A drone's camera sits in a small housing that is open at the rear. This part closes it against dust and lets the camera's lead out. Datum: lens axis at the housing's rear face, mm.

- Housing: 19 wide and 17.4 high outside, corners rounded at 3. Its cavity is 14.6 square with 1.5 corners.
- The camera module ends 1.9 inside the rear face.
- The lead leaves on the axis. Its plug, 6 x 2.6, is already fitted and must pass. A bought slit grommet then closes the hole; it is made for a 7 mm hole in a 1 mm wall.
- The chassis stands 1.6 behind the rear face, at the housing's lower edge.
- The joint is bonded and is not opened again.
- 300 a year.

This is a plate with a locating rim. I print it in PA12 by sintering, because a mould for so small a part would hardly be used at 300 a year.

The plate has the housing's 19 x 17.4 mm outline and is 1 mm thick. That thickness suits the grommet and leaves 0.6 mm to the chassis. The 7 mm hole on the axis passes the plug, whose diagonal is √(6² + 2.6²) = 6.5 mm.

A square rim 14.2 mm across reaches 1.2 mm into the cavity. It has 0.2 mm of play on each side, so it centres the plate while the adhesive sets. It stops 0.7 mm short of the camera module, so the plate seats on the housing and does not press on the electronics. The rim is 1 mm thick and hollow inside, which leaves room for the lead to bend toward the hole.

The model, in OpenSCAD:

```openscad
// Camera back. Its hole passes the plug of the camera's lead.

$fn = 96;

CAM_W = 19;
CAM_H = 17.4;
SENSOR_ROOM = 14.6;
WALL = 1;
CAMERA_WAY_D = 7;
RIM_H = 1.2;
eps = 0.01;

module rounded_rect(w, h, r) {
    offset(r = r)
        square([w - 2 * r, h - 2 * r], center = true);
}

rotate([90, 0, 0])
difference() {
    union() {
        translate([0, 0, -WALL])
            linear_extrude(height = WALL)
                rounded_rect(CAM_W, CAM_H, 3);
        translate([0, 0, -eps])
            linear_extrude(height = RIM_H + eps)
                difference() {
                    rounded_rect(SENSOR_ROOM - 0.4, SENSOR_ROOM - 0.4, 1.5);
                    rounded_rect(SENSOR_ROOM - 2.4, SENSOR_ROOM - 2.4, 0.5);
                }
    }
    translate([0, 0, -WALL - eps])
        cylinder(h = WALL + 2 * eps, d = CAMERA_WAY_D);
}
```
